When a robot's lift rises out of its cabinet, it leaves a hole in the roof. Something below must keep hands, tools and carton scraps out of the electrics.

Datum: lift axis (x, y); depths from the roof's underside.

- Roof opening: 341 x 431 mm, centred.
- A fixed column, 180 mm square, rises through the middle. A guide plate on its back reaches y = 108, and the heads of the plate's screws y = 116. The cabinet is lowered over them.
- With the lift down, a cable hanger reaches 106 mm deep.
- A cable with its plugs passes at (30, 160), through a bought grommet for an opening 76 x 60 mm with 12 mm corners.
- A fixed cable hanger is screwed up from below with M5 screws at (−118, 146) and (−118, 174).
- A lamp's nut under the roof begins at x = 207.
- Load: a leaning hand, 100 N. Dry hall with dust. 300 a year.

The job is a shallow box with holes in its floor, so it is cut by laser from 1.9 mm DC01 and folded up on four sides. At 300 a year a drawn tray would not pay for its tool. The same steel as a sheet cabinet can be welded under the roof.

Outside it measures 349 x 439 mm. Its walls stand 2 mm behind the opening's edge, where they can't catch the lift, and 32 mm short of the lamp's nut. The floor's top lies 131 mm deep, which leaves 25 mm under the moving hanger.

The column's opening gives 3 mm at the front and sides. At the back it runs to y = 119, 3 mm past the screw heads. By itself this would leave a slot 11 mm wide and 186 mm long behind the guide plate, and tools and scraps could fall through it. So a strip of the same 1.9 mm sheet, 222 x 16 mm, lies on the floor from y = 108 to 124, 3 mm short of the grommet's rim. Two M5 x 8 button-head screws at (±103, 116) hold it, in slots of 5.5 x 9 mm that let it be pushed against the guide plate. It reaches under the heads of the plate's screws, so it goes in once the cabinet is down, and comes out before the cabinet is lifted off. A glued rubber strip would need no screws, but a falling screwdriver would push its free edge aside. The strip, its screws and their nuts go on the parts list with the well. The 76 x 60 mm opening follows the grommet.

The walls stop 4.5 mm short of each corner, so the four folds don't run into each other. Four 6.4 mm holes take clinch nuts, two for the fixed hanger and two for the strip, because M5 threads in 1.9 mm sheet would strip.

CAD program (build123d, mm):

```python
"""Roof well. x and y run from the lift's axis, and z up from the hall's floor: the roof's underside is at z = 1081.34."""

import math
from types import SimpleNamespace as Sizes
from build123d import *

def sin(angle):
    return math.sin(math.radians(angle))


def tan(angle):
    return math.tan(math.radians(angle))


CLINCH = {4: (5.4, 7.9), 5: (6.4, 8.7)}  # self-clinching nuts: hole, body
COLUMN = 180
LIFT_PLATE = Sizes(length=335, width=425, t=19.05, slot=(106, -158), slot_size=(70, 24))
ENTRY = Sizes(w=76, h=60, corner=12)
CHAIN = Sizes(d=30, x=30, y=160, bend=95, low=465, cable=15)
HANGER = Sizes(h=90, w=50, t=3.04, web=25, flange=30, throat=20, screws=((42, -14), (42, 14)))
CAB_TOP = 1084
SHEET = 2.66
THIN = 1.9
BEND_R = 3
THIN_R = 2
MAST_TOP = CAB_TOP - LIFT_PLATE.t
WELL = Sizes(x=LIFT_PLATE.length / 2 + 7, y=LIFT_PLATE.width / 2 + 7, z=948, gap=3, back=119, chain_hole=40)
CUT = Mode.SUBTRACT


def outline(points):
    """A face through points (x, y); a third number breaks that corner: a chamfer, or if negative a radius."""
    edges, ends = [], []
    for before, here, after in zip([points[-1], *points], points, [*points[1:], points[0]]):
        corner, size = Vector(*here[:2]), here[2] if len(here) > 2 else 0
        back, on = ((Vector(*p[:2]) - corner).normalized() for p in (before, after))
        half = back.get_angle(on) / 2
        leg = size if size >= 0 else -size / tan(half)
        ends.append((corner + back * leg, corner + on * leg))
        if size > 0:
            edges.append(Edge.make_line(*ends[-1]))
        elif size < 0:
            crown = corner + (back + on).normalized() * -size * (1 / sin(half) - 1)
            edges.append(Edge.make_three_point_arc(ends[-1][0], crown, ends[-1][1]))
    edges += [Edge.make_line(a[1], b[0]) for a, b in zip(ends, [*ends[1:], ends[0]]) if (a[1] - b[0]).length > 1e-6]
    return Face(Wire(edges))


def revolved(points):
    """The solid that a half section (r, z) sweeps about z."""
    return Solid.revolve(Plane.XZ * outline(points), 360, Axis.Z)


def turned(points, mode=Mode.ADD):
    add(revolved(points), mode=mode)


def sleeve(inside, outside, z0, z1, mode=Mode.ADD, edge=0):
    turned([(inside / 2, z0, edge), (outside / 2, z0, edge), (outside / 2, z1, edge), (inside / 2, z1, edge)], mode)


def drilled(d, depth):
    sleeve(0, d, -depth, 0, CUT)


def corners(x, y):
    return [(-x, -y), (x, -y), (x, y), (-x, y)]


def strip(path, t, radius=BEND_R):
    """The section of a folded sheet: path is one face, and the metal lies to its left."""
    points = [Vector(*p) for p in path]
    ways = [(b - a).normalized() for a, b in zip(points, points[1:])]
    lefts = [Vector(-w.Y, w.X) for w in ways]
    near, far = [path[0]], [tuple(points[0] + lefts[0] * t)[:2]]
    for k in range(1, len(path) - 1):
        outside = ways[k - 1].cross(ways[k]).Z > 0
        mitre = points[k] + (lefts[k - 1] + lefts[k]) * (t / (1 + lefts[k - 1].dot(lefts[k])))
        near.append((*path[k], -radius - t * outside))
        far.append((mitre.X, mitre.Y, -radius - t * (not outside)))
    return outline([*near, path[-1], tuple(points[-1] + lefts[-1] * t)[:2], *far[::-1]])


def along_y(face, y0, y1, mode=Mode.ADD):
    extrude(Pos(0, y0, 0) * (Plane.XZ * face), y1 - y0, dir=(0, 1, 0), mode=mode)


def along_x(face, x0, x1, mode=Mode.ADD):
    extrude(Pos(x0, 0, 0) * (Plane.YZ * face), x1 - x0, dir=(1, 0, 0), mode=mode)


def along_z(face, z0, z1, mode=Mode.ADD):
    extrude(Pos(0, 0, z0) * face, z1 - z0, dir=(0, 0, 1), mode=mode)


def rounded(w, h, r):
    return outline([(x, y, -r) for x, y in corners(w / 2, h / 2)])


def entry_opening(more=0):
    return rounded(ENTRY.w + more, ENTRY.h + more, ENTRY.corner + more / 2)


HANGERS_AT = [Pos(CHAIN.x - 2 * CHAIN.bend, CHAIN.y, WELL.z), Pos(CHAIN.x, CHAIN.y, MAST_TOP) * Rot(0, 0, 180)]
HANGER_SCREWS = [[tuple((at * Pos(spot)).position)[:2] for spot in HANGER.screws] for at in HANGERS_AT]
SLOT_SCREWS = [(-103, 116), (103, 116)]  # hold the steel strip that closes the slot behind the guide plate

w, top, edge, r = WELL, CAB_TOP - SHEET, THIN + THIN_R + 0.6, COLUMN / 2 + WELL.gap
with BuildPart() as well:
    along_y(strip([(-w.x, top), (-w.x, w.z), (w.x, w.z), (w.x, top)], THIN, THIN_R), edge - w.y, w.y - edge)
    along_x(strip([(-w.y, top), (-w.y, w.z), (w.y, w.z), (w.y, top)], THIN, THIN_R), edge - w.x, w.x - edge)
    along_z(outline([(x, y, -2) for x, y in ((-r, -r), (r, -r), (r, w.back), (-r, w.back))]), w.z, w.z + THIN, CUT)
    along_z(Pos(CHAIN.x, CHAIN.y) * entry_opening(), w.z, w.z + THIN, CUT)
    with Locations(*[(x, y, w.z + THIN) for x, y in HANGER_SCREWS[0] + SLOT_SCREWS]):
        drilled(CLINCH[5][0], THIN)

result = well.part
```
